- The site's earth cable is bolted here, to the steel foot of an indoor transformer.
- Cable side: M12 bolt and lug. With its two washers and no lug, the supplied bolt reaches 15 mm in.
- Foot side: a vertical steel wall 5 mm thick, flat over a height of 28 mm. The bolt's axis is level, at the middle of that flat and 30 mm from the foot's end.
- The joint is made from outside the foot, with one spanner.
- Fault current: 8.6 kA for 0.5 s, from foot to lug.
- The joint must stay conductive for the transformer's life in a dry room, and may be undone for tests.
- One per transformer, 300 a year.

A thread cut straight into the 5 mm wall would have under three pitches, too few for a site joint that is undone and remade. A turned boss gives the bolt real depth and needs no nut behind. It is S235, which welds readily to the foot.

- **Diameter:** 25 mm fits on the 28 mm flat. Around the M12 thread it leaves 378 mm² of steel, so the fault current is 8,600 / 378 = 23 A/mm².
- **Length:** 22 mm holds 18 mm of thread, more than the bolt's 15 mm reach. The 10.2 mm drilling runs right through and gives the tap 4 mm of run-out. The foot's wall closes it.
- **Contact face:** the outer edge has a 1 mm chamfer and the thread's mouth a small countersink, so no burr lifts the lug. The face is masked when the foot is powder coated, since paint there would insulate the joint.

CAD program (build123d, mm):

```python
"""Earth boss. Tapped M12 for the earthing bolt.
It stands on its welded end at z = 0; on the foot its z axis lies level and points out from the wall."""

from build123d import *

EARTH_D = 25
EARTH_L = 22
EARTH_THREAD_L = 18
LEAD_IN, MOUTH = 1, 0.3  # chamfers on ends and on threads
THREAD = {6: (1, 5), 8: (1.25, 6.8), 10: (1.5, 8.5), 12: (1.75, 10.2)}  # pitch, tap drill
ON_FLOOR = (Align.CENTER, Align.CENTER, Align.MIN)

with BuildPart() as boss:
    Cylinder(EARTH_D / 2, EARTH_L, align=ON_FLOOR)
    chamfer(boss.edges().sort_by(Axis.Z)[-1], LEAD_IN)
    with Locations((0, 0, EARTH_L)):
        CounterSinkHole(12 / 2, 12 / 2 + MOUTH, EARTH_THREAD_L, counter_sink_angle=90)
        Hole(THREAD[12][1] / 2)

result = boss.part
```
